- Job: fold a long bottom flap up through 90°, then carry half of a case while it is filled, backing the glue line.
- Datum: pivot axis, plate raised. The hub's top is 38 above it, 25 wide (12.5 either side) and 400 long; the plate is welded to it.
- The case stands 41 above the axis. Its centre line is 198 away, its wall 48 away, and the flap is 392 x 140. This is a case 300 wide; for cases 200 to 320 wide the pivot is set up to 50 nearer the centre line or 10 further out.
- The glue bead runs 62 from the case's centre line. A fixed rail 8 thick stands on that centre line, from 6 to 44 above the axis. Neither bead nor rail moves with the pivot.
- Load: 120 N centred 126 from the axis. The actuator stalls at 20 N·m.
- Lowered, the plate must clear the returning conveyor, 164 below the axis.
- 50 a year; dry hall, card dust.

This plate is a shelf as much as a folder, so I check it as a cantilever from the hub's edge. The load acts 126 - 12.5 = 113.5 mm out, which gives 13.6 N·m. Across 400 x 3 mm the section modulus is 600 mm³, so the stress is 23 MPa. At the load it sags about 0.3 mm. Thicker sheet would gain nothing, and 3 mm also brings the top from 38 to the required 41.

It reaches 137 from the axis. With a case 300 wide, that is 1 mm past the glue bead, so the joint is backed when packs press on it, and it stops 57 short of the central rail's face. Lowered, it clears the conveyor by 27.

The narrowest setting fixes that reach. For a 200 wide case the rail's face is 144 from the axis, and the plate's top edge swings out to √(137² + 41²) = 143.0, so it clears the rail by 1. A plate that ended 142 from the axis would swing out to 147.8 and strike the rail by nearly 4. With only 1 to spare at both rail and bead, the plate is welded to the hub in a jig that holds its free edge within 0.5.

One need is still missed. For a 320 wide case the bead is 146 from the axis, so the plate ends 9 short of it and the joint isn't backed. No other length cures that, because a plate that ends 138 from the axis already touches the rail at the narrowest setting. The lead engineer has to choose: move the glue nozzles out from 62 to 75 from the centre line, where this same plate reaches 4 past the bead at the widest, or pack no case wider than 300. I would move the nozzles.

It is a flat rectangle, 149 x 400, 4 longer than the flap at each end, with 6 mm corners that won't catch card. Laser-cut 304 needs no coating that the card could rub off.

CAD program (CadQuery, mm):

```python
"""Side folder plate. x = 0 lies over the pivot axis; z = 0 is the top face, 41 above the axis, and z runs down to the hub."""

import cadquery as cq

FOLDER_T = 3
SIDE_FOLDER_L = 400
FOLDER_REACH = 137  # from the axis: past the glue bead of a case 300 wide, and clear of the central rail at the narrowest setting

result = (
    cq.Workplane("XY")
    .box(FOLDER_REACH + 12, SIDE_FOLDER_L, FOLDER_T, centered=False)
    .translate((-12, 0, 0))
    .edges("|Z")
    .fillet(6)
)
```
